For storage, the handle ends of a nail nipper are locked together by this piece. It turns on a 2 mm hinge pin, the datum, in a 1.7 mm wide slot of one handle. It must hold a 2 mm catch pin in a 2.5 mm slot of the other handle. With the jaws squeezed shut, the catch pin lies at x = 26.6 mm, y = 0.

A leaf spring, 1.5 mm wide and 0.76 mm thick, comes in from the −y side. Its face lies at x = −3.7 and its end at y = 0.55. It has to keep the piece wherever the user puts it, and its end can serve as a stop. From locked, the piece folds about 85° toward −y, along its own handle. It must resist 50 N pulling the pins apart, let the jaws open no more than 0.5 mm at the tips (30.7 mm from a pivot that is 102 mm from the pins), and survive steam at 134 °C. Yearly number: 20,000.

The pull runs from pin to pin, so a flat hook in the plane of the slots is enough. It is pierced and blanked from 1.52 mm 420 stainless while soft, then hardened and tumbled. That leaves 0.09 mm each side in the hinge slot.

The notch is undercut, so the pull draws the pin deeper and does not cam it out. Its pocket has a 1.9 mm radius. The pin settles about 0.9 mm beyond its shut position, which opens the tips by 0.3 mm. The sloped nose leads the pin in.

Below the notch the metal is about 3.8 mm deep. There, 50 N acting 3.9 mm off centre gives about 60 MPa with the direct pull.

The hub is a cam for the leaf: one notch at locked, one at folded, and a round lobe between them on which friction holds the hook. A short tail butts on the leaf's end at the locked position. The 2.15 mm hole turns freely on its pin.

The model, in FreeCAD:

```python
"""Latch."""

import math

import FreeCAD as App
import Part
from FreeCAD import Vector

PIN_D = 2
LATCH_T, LATCH_HOLE = 1.52, PIN_D + 0.15
HOOK = [(32.3, -4.4, 2.7), (30.1, 1, 5), (28.5, 3, 0.7), (27.5, 2.1, 0.7),
        (30.3, -2.7, 1.9)]
TAIL = [(-4.3, 3.2, 3), (-6.3, 0.5, 0.6)]  # butts on the leaf's end when hooked
CAM = [(-2.8, 0.6, 0.4), (-3.55, -1.1, 0.4), (-2.9, -2.8, 3.5), (-1.2, -3.5, 0.3), (-0.6, -2.9, 0.4),
       (1, -3.1, 2)]  # a notch for the leaf at hooked and one at folded, and a round lobe between them
LATCH = [(3.5, -1.7, 6), (13, -0.7, 32), (26.3, -5.9, 2), *HOOK, (24.6, -1.6, 1.9), (22.2, 4.7, 1), (11, 6.5, 90),
         (-0.5, 6.2, 2), *TAIL, *CAM]


def outline(corners):
    """A closed polyline through (x, y, radius) corners, each rounded to its radius."""
    points = [Vector(x, y, 0) for x, y, _ in corners]
    arcs = []
    for i, (_, _, radius) in enumerate(corners):
        corner = points[i]
        back = (points[i - 1] - corner).normalize()
        ahead = (points[(i + 1) % len(points)] - corner).normalize()
        half = back.getAngle(ahead) / 2
        setback = radius / math.tan(half)
        start = corner + back * setback
        middle = corner + (back + ahead).normalize() * (radius / math.sin(half) - radius)
        end = corner + ahead * setback
        arcs.append((start, middle, end))
    edges = []
    for i, (start, middle, end) in enumerate(arcs):
        edges.append(Part.LineSegment(arcs[i - 1][2], start).toShape())
        edges.append(Part.Arc(start, middle, end).toShape())
    return Part.Wire(edges)


plate = Part.Face(outline(LATCH)).extrude(Vector(0, 0, LATCH_T))
plate.translate(Vector(0, 0, -LATCH_T / 2))
hole = Part.makeCylinder(LATCH_HOLE / 2, LATCH_T + 2, Vector(0, 0, -LATCH_T / 2 - 1))

result = plate.cut(hole)
Part.show(result)
```
